- The metal face on a robot mower's front corner that the dock's spring contact touches. 8,000 are needed a year.
- Datum: middle of the corner's outer surface, which is bowed outward at 110 mm radius, about 64 mm wide, and leans back 3 degrees.
- The contact beds on an upright surface 1.3 mm behind the datum, of 108.7 mm radius.
- The dock's contact may land 20 mm to either side of the middle and 5 mm above or below it, and wipes sideways as the mower drives in.
- It must meet metal before it meets plastic.
- Behind the middle is a 4.8 mm hole, opening to 6.4 mm at the front, for an M4 stud that carries the lead and holds the contact.
- 29.3 V, 2.3 A. Wet grass, fertiliser and daily docking.

The dock can land 20 mm off to the side and 5 mm off in height. A face 55 x 17 mm reaches 27 and 8.5 mm from the middle, which leaves room for the width of the dock's own contact.

The strip is 2 mm thick on a bed 1.3 mm deep, so it stands 0.7 mm proud at its middle and the spring rides on metal. It is bent to the corner's curve, with a back radius of 108.7 mm, and beds along its whole length. Corners of 4 mm radius leave nothing for grass or fingers to catch on.

Stainless 304 stays clean enough for 2.3 A in wet grass, where plating would wear through under the wiping. At 8,000 a year it is blanked from strip and bent in a press tool, then tumbled and passivated. The front has no hole: the stud is welded to the plain back.

CAD program (CadQuery, mm):

```python
"""Charging contact."""

import math
import cadquery as cq

POD_R = 110
CONTACT_ARC = 28.5
CONTACT_HIGH = 17
CONTACT_CORNER = 4
CONTACT_T = 2
CONTACT_SUNK = 1.3


def tan(degrees):
    return math.tan(math.radians(degrees))


def contact_shape(grow, inner, outer):
    """A rounded strip on the corner's curve, between two radii. The origin is the datum; z points out of the corner, and y up."""
    sections = [
        cq.Sketch()
        .rect(2 * (POD_R + z) * tan(CONTACT_ARC / 2) + 2 * grow, CONTACT_HIGH + 2 * grow)
        .vertices()
        .fillet(CONTACT_CORNER + grow)
        .moved(cq.Location(cq.Vector(0, 0, z)))
        for z in (-15, 15)
    ]
    strip = cq.Workplane("XY").placeSketch(*sections).loft()
    ring = (
        cq.Workplane("XZ")
        .center(0, -POD_R)
        .circle(outer)
        .circle(inner)
        .extrude(20, both=True)
    )
    return strip.intersect(ring)


def make_contact():
    return contact_shape(0, POD_R - CONTACT_SUNK, POD_R - CONTACT_SUNK + CONTACT_T)


result = make_contact()
```
